- Floor of a camera yoke. It turns on a post and carries two upright arms and a tilt motor.
- Datum: the pan axis at the base's underside; x points backward.
- Below: a 44 mm flange with a 14 mm spigot, 3 mm high, and M4 threads at y = ±16.
- Arms: 30 mm wide, centred on x = 0, inner faces at y = ±49. They carry the tilt axis at z = 109, so both must stand true to each other.
- Motor housing: a flat lip against x = -32, slotted upright for M4 screws at y = -22 and 28, z = 4.
- Wires come up the axis through a rubber grommet, made for an 8 mm hole in a 1.5 mm panel. No rain may get down there.
- Load: 0.7 kg at the tilt axis, at 5 g.
- 100 a year.

One flat plate can hold all three neighbours by its edges and its face. It is milled from 6061, 50 x 98 x 8 mm. Eight millimetres leaves 2 mm above and below an M4 thread in the edge.

Each side edge has two M4 threads at x = ±4.5 for the arm, and two reamed holes at x = ±11 for 3 mm dowels. Screws alone would let the arms lean within their clearance. The camera's 34 N acts 105 mm above the dowels; shared by two arms, over 22 mm, that is about 80 N a dowel.

From below, a 14 mm recess takes the spigot and stops 1.5 mm short of the top. That web has the 8 mm hole for the grommet, in which the wires are potted. The front edge has the motor housing's two M4 threads, 10 mm deep.

The model, in CadQuery:

```python
"""Yoke base."""

import cadquery as cq

PITCH = {2: 0.4, 3: 0.5, 4: 0.7, 5: 0.8, 6: 1, 8: 1.25, 12: 1.5, 14: 3, 16: 1.5}  # ISO coarse; M12 and M16 fine, as on glands; Tr14 of ISO 2904
CORE = {2: 1.6, 3: 2.5, 4: 3.3, 5: 4.2, 6: 5, 8: 6.8, 12: 10.5, 14: 11, 16: 14.5}
CLEAR = {2: 2.4, 3: 3.4, 4: 4.5, 5: 5.5, 6: 6.6, 8: 9}
TIGHT = 0.03  # off a reamed hole that a dowel or a drawn cup is pressed into
LEAD = 0.5  # lead-in chamfer
STOP_PIN_D = 3
STOP_PIN_SEAT = 5.5
PAN_BOLT_R = 16
YOKE_HALF = 49
YOKE_BASE_T = 8
YOKE_FRONT = -32
YOKE_BACK = 18
YOKE_BOLT = 4.5
YOKE_DOWEL = 11
YOKE_WAY_D = 8
YOKE_WEB = 1.5
POD_Y = -28
POD_SCREWS = (-6, -56)
X, Y, Z = cq.Vector(1, 0, 0), cq.Vector(0, 1, 0), cq.Vector(0, 0, 1)


def drill(body, points, way, d, depth, lead=0):
    """Holes in the body, with a lead-in chamfer if asked."""
    for point in points:
        body = body.cut(cq.Solid.makeCylinder(d / 2, depth, cq.Vector(*point), way))
        if lead:
            body = body.cut(cq.Solid.makeCone(d / 2 + lead, d / 2, lead, cq.Vector(*point), way))
    return body


def tap(body, points, way, d, depth):
    """Blind tapped holes, drilled two pitches deeper than the thread."""
    body = drill(body, points, way, d, depth)
    return drill(body, points, way, CORE[d], depth + 2 * PITCH[d])


def ream(body, points, way, d, depth):
    """Blind reamed holes with a lead-in, a little deeper than the fit."""
    return drill(body, points, way, d, depth + 1, LEAD)


base = (
    cq.Workplane("XY", origin=(YOKE_FRONT, 0, 0))
    .box(YOKE_BACK - YOKE_FRONT, 2 * YOKE_HALF, YOKE_BASE_T, centered=(False, True, False))
    .edges("|Z")
    .fillet(2)
)
base = drill(base, [(0, 0, 0)], Z, 14, YOKE_BASE_T - YOKE_WEB, LEAD)
base = drill(base, [(0, 0, 0)], Z, YOKE_WAY_D, YOKE_BASE_T)  # the wires are potted in a grommet, which keeps rain out of the post
base = drill(base, [(0, s * PAN_BOLT_R, 0) for s in (-1, 1)], Z, CLEAR[4], YOKE_BASE_T)
base = tap(base, [(YOKE_FRONT, POD_Y - z, YOKE_BASE_T / 2) for z in POD_SCREWS], X, 4, 10)
for side in (-1, 1):
    base = tap(base, [(s * YOKE_BOLT, side * YOKE_HALF, YOKE_BASE_T / 2) for s in (-1, 1)], Y * -side, 4, 10)
    base = ream(base, [(s * YOKE_DOWEL, side * YOKE_HALF, YOKE_BASE_T / 2) for s in (-1, 1)], Y * -side, STOP_PIN_D - TIGHT, STOP_PIN_SEAT)

result = base
```
